A large, thin touch guard covers live busbars and would sink under a hand. Six pillars between the enclosure's floor and the guard back it up. Heights are from the wall.

- Floor at 3.5 mm; back of the guard at 125 mm.
- Fixing: one 4.8 mm tapping screw in a floor boss, 10 mm across, whose top is at 14 mm.
- The point to be backed lies 18 mm and 12.5 mm, at right angles, from the boss's axis. Over some of the bosses themselves the guard is cut away.
- Load: 100 N pressed on the guard, at worst all on one pillar.
- Above 25 mm, stay within 10 mm of the axis through the backed point. Live terminals and the guard's cut edges lie beyond.
- Must insulate and resist flame; -25 to +40 °C around the enclosure, and up to about 87 °C inside it, where 110 W is lost.
- 12,000 a year.

The pillar has to carry 100 N past live terminals, so it is a plastic tube, moulded in PC-ABS V0. The closed enclosure, itself of plastic, sheds its 110 W through 0.67 m² at about 3.5 W/m²K, which makes it 47 K warmer inside: 87 °C on a day of 40 °C. The pillar bears less than 1.8 MPa, but under that some common grades of PC-ABS V0 keep their shape only to about 80 °C. It must be moulded in a heat-resistant grade, which keeps its shape under 1.8 MPa to 95 °C or more.

The screw and the load are kept apart. The tube stands directly on the floor under the point to be backed, and a lug 3.5 mm thick reaches sideways to the boss. The lug only holds the pillar in place, and its screw can be driven from the front beside the tube. One screw does not set the pillar's angle, though. The tube has 1 mm to spare in its 10 mm radius, and the screw 0.2 mm of play in its hole, so the pillar may turn by only 0.8 / 21.9, or about 2°. A gauge laid in the enclosure must hold the tube in place until the screw is tight.

The tube is 18 mm across at the lug and tapers to 16 mm at the guard, inside the 10 mm radius allowed. It is cored from both ends, with a 2.5 mm web left at half height. This takes two cores of about 60 mm where a single one would be twice as long, and leaves walls of about 2 to 3 mm. The least area is the end face at the guard, which the rounded edge narrows to 15.1 mm: 100 N on π / 4 x (15.1² - 12²) = 66 mm² is 1.5 MPa. Strength therefore does not decide the size; a broad, steady foot and rest do.

The model, in OpenSCAD:

```openscad
// Guard pillar. Stands on the floor and backs the guard beside an opening in it. The origin lies on the axis of its floor boss, at the back of the box

$fn = 96;

DRAFT = 0.5;
FLOOR = 3.5;
BOSS_PITCH = 25;
BOSS_TOP = 14;
GUARD_BACK = 125;
PILLAR_D = 18;
PILLAR_WALL = 2.5;
PILLAR_OFFSET = [-18, BOSS_PITCH / 2];  // from its floor boss
FOOT_D = 14;
FOOT_T = 3.5;
FOOT_HOLE = 5.2;

bore = PILLAR_D - 2 * PILLAR_WALL;
web = GUARD_BACK / 2;
eps = 0.01;

// A round pad between two heights. It narrows toward the end by its draft, and r rounds the end's edge.
// lead extends it backward past its start.
module pad(d, start, end, r, lead = 0) {
    h = abs(end - start);
    slope = tan(DRAFT);
    steps = 12;
    centre = [d / 2 - (h - r) * slope - r / cos(DRAFT), h - r];
    translate([0, 0, start])
        mirror([0, 0, end < start ? 1 : 0])
            rotate_extrude()
                polygon(concat(
                    [[0, -lead], [d / 2 + lead * slope, -lead]],
                    [for (i = [0 : steps])
                        let (a = DRAFT + (90 - DRAFT) * i / steps)
                        centre + r * [cos(a), sin(a)]],
                    [[0, h]]
                ));
}

module pocket(d, start, end, r) {
    pad(d, start, end, r, eps);
}

module lug() {
    hull()
        for (at = [[0, 0], PILLAR_OFFSET])
            translate([at[0], at[1], BOSS_TOP])
                cylinder(h = FOOT_T, r1 = FOOT_D / 2, r2 = FOOT_D / 2 - FOOT_T * tan(DRAFT));
}

difference() {
    union() {
        translate([PILLAR_OFFSET[0], PILLAR_OFFSET[1], 0])
            for (end = [FLOOR, GUARD_BACK])
                pad(PILLAR_D, BOSS_TOP, end, r = 0.5);
        lug();
    }
    translate([0, 0, BOSS_TOP - eps])
        cylinder(h = FOOT_T + 2 * eps, d = FOOT_HOLE);
    // Cored from both ends
    translate([PILLAR_OFFSET[0], PILLAR_OFFSET[1], 0]) {
        pocket(bore, FLOOR, web, r = 1);
        pocket(bore - 1, GUARD_BACK, web + PILLAR_WALL, r = 1);
    }
}
```
